- Links two servos in the shoulder of a humanoid robot: pitch turns it, and it carries the arm's roll axis.
- Datum: centre of the pitch horn's face; "out" is away from the trunk.
- Pitch horn: Ø22, eight M2 threads on Ø16, hub Ø8 and 2 high.
- Roll axis: fore-aft, 26 mm out and 20 down. The roll servo's horn and idler have the same pattern; their faces are 41 apart, centred on the datum.
- The arm arrives with its roll servo built in. Between those faces its top turns within 22 mm of the roll axis, from 5° inward to 150° outward.
- Servo leads pass here and need tying.
- Either servo stalls at 2.3 N m.
- Make ten a year.

Little room is left between the horn and the turning arm: 26 mm less the arm's 22 mm. A printed base thick enough to hold screws would fill it. Sheet aluminium of 2 mm leaves 2 mm free, and needs only a laser and a brake at ten a year.

The bracket is a U with its base on the pitch horn and its legs 41 mm apart inside, over horn and idler. The legs run obliquely from the base to the roll axis, close to the direct line between the two centres, and so stay short.

Each leg ends in a half fork, 23 mm wide, open at 45° down and outward. The finished arm slides in from there and is held by five M2 screws a side. On the pitch horn four screws suffice: 2.3 / (4 x 0.008) = 72 N each at stall. All screw holes are a close 2.2 mm against backlash. Two holes in each leg are for cable ties. They are 3 mm, as the smallest common tie is 2.5 mm wide: a 2 mm hole would miss by 0.5 mm.

The part in FreeCAD (millimetres):

```python
"""Shoulder bracket."""

import math

import FreeCAD as App
import Part
from FreeCAD import Vector

X, Y, Z = Vector(1, 0, 0), Vector(0, 1, 0), Vector(0, 0, 1)
SHOULDER_OUT, SHOULDER_DROP = 26, 20  # roll axis from the face of the pitch horn
FACE, HUB, CIRCLE = 20.5, 8, 16  # MX-28
CLOSE_HOLE = 2.2
PLAY = 0.3  # a side, round the hub of a horn or idler
SHEET = 2
STRAP = 23  # width of the fork ends
SHOULDER_SKEW = 45  # direction of the shoulder bracket's fork ends
FORK_TIP = 3.5  # how far a fork arm reaches past the axis


def pair(half, middle=0):
    return (middle - half, middle + half)


def discs(d, points=((0, 0),)):
    return [Part.Face(Part.Wire(Part.makeCircle(d / 2, Vector(u, v, 0)))) for u, v in points]


def outline(points):
    """A polygon; a third number at a point is that corner's own radius."""
    corners = [Vector(p[0], p[1], 0) for p in points]
    ends, arcs = [], []
    for i, (corner, point) in enumerate(zip(corners, points)):
        if len(point) < 3:
            ends.append((corner, corner))
            arcs.append(None)
            continue
        r = point[2]
        back = (corners[i - 1] - corner).normalize()
        ahead = (corners[(i + 1) % len(corners)] - corner).normalize()
        half = back.getAngle(ahead) / 2
        start = corner + back * (r / math.tan(half))
        end = corner + ahead * (r / math.tan(half))
        middle = corner + (back + ahead).normalize() * (r / math.sin(half) - r)
        ends.append((start, end))
        arcs.append(Part.Arc(start, middle, end).toShape())
    edges = []
    for i, arc in enumerate(arcs):
        if arc:
            edges.append(arc)
        edges.append(Part.LineSegment(ends[i][1], ends[(i + 1) % len(ends)][0]).toShape())
    return Part.Face(Part.Wire(edges))


def both_halves(points):
    """The outline that is symmetric about u = 0, from its points at u > 0."""
    return [*points, *[(-u, *rest) for u, *rest in points[::-1]]]


def pad(axis, span, face):
    """Extrudes a face over a span of an axis. The face lies in (y, z) for X, (x, z) for Y and (x, y) for Z."""
    low, high = sorted(span)
    if axis == X:
        turn = App.Rotation(Vector(1, 1, 1), 120)
    elif axis == Y:
        turn = App.Rotation(X, 90)
    else:
        turn = App.Rotation()
    placed = face.transformed(App.Placement(axis * low, turn).toMatrix())
    return placed.extrude(axis * (high - low))


def pocket(shape, axis, span, faces):
    return shape.cut([pad(axis, span, face) for face in faces])


def on_circle(angles):
    return [(CIRCLE / 2 * math.cos(math.radians(a)), CIRCLE / 2 * math.sin(math.radians(a))) for a in angles]


ALL_EIGHT = range(0, 360, 45)
FORK_HOLES = range(180, 361, 45)


def disc_holes(angles=ALL_EIGHT):
    """Close holes, so that the screws carry the horn's torque without backlash."""
    return discs(CLOSE_HOLE, on_circle(angles))


def hub_slot(length):
    """Lets the hub of a horn or idler slide in from +v, through a flared mouth."""
    r = HUB / 2 + PLAY
    points = both_halves([(r, 0), (r, length - 1), (r + 1, length), (r + 1, length + 1)])
    mouth = Part.makePolygon([Vector(u, v, 0) for u, v in points])
    seat = Part.Arc(Vector(-r, 0, 0), Vector(0, -r, 0), Vector(r, 0, 0)).toShape()
    return Part.Face(Part.Wire([*mouth.Edges, seat]))


def fork_cuts():
    """Notch and five holes of a fork arm that comes from -v and covers half the disc."""
    return [hub_slot(FORK_TIP), *disc_holes(FORK_HOLES)]


def channel(half, legs, t, length):
    """A U of sheet along x: its base on z = 0, its legs outside y = +-half and as high as legs."""
    return pad(X, length, outline([
        (-half - t, 0, 2 * t), (half + t, 0, 2 * t), (half + t, legs), (half, legs),
        (half, t, t), (-half, t, t), (-half, legs), (-half - t, legs)]))


def horn_seat(shape, t):
    return pocket(shape, Z, (0, t), discs(HUB + 2 * PLAY) + disc_holes())


def make_shoulder_bracket():
    """Its base lies on the pitch horn; +z is outward and +x is down the arm."""
    end = App.Placement(Vector(SHOULDER_DROP, SHOULDER_OUT, 0), App.Rotation(Z, -SHOULDER_SKEW))
    upper, lower = [end.multVec(Vector(u, FORK_TIP, 0)) for u in pair(STRAP / 2)]
    heel = lower.x - (lower.y - 3 * SHEET) * math.tan(math.radians(SHOULDER_SKEW))
    bracket = channel(FACE, 2 * SHOULDER_OUT, SHEET, (-STRAP / 2, 2 * SHOULDER_DROP))
    bracket = bracket.common(pad(Y, pair(2 * FACE), outline([
        (-STRAP / 2, 0), (heel, 0), (heel, 3 * SHEET),
        (lower.x, lower.y, 2), (upper.x, upper.y, 2), (-STRAP / 2, 15, 5)])))
    bracket = pocket(bracket, Y, pair(2 * FACE), [face.transformed(end.toMatrix()) for face in fork_cuts()])
    bracket = pocket(bracket, Y, pair(2 * FACE), discs(3, [(-6, 12), (10, 10)]))  # for cable ties 2.5 wide
    bracket = horn_seat(bracket, SHEET)
    return bracket.removeSplitter()


result = make_shoulder_bracket()
Part.show(result)
```
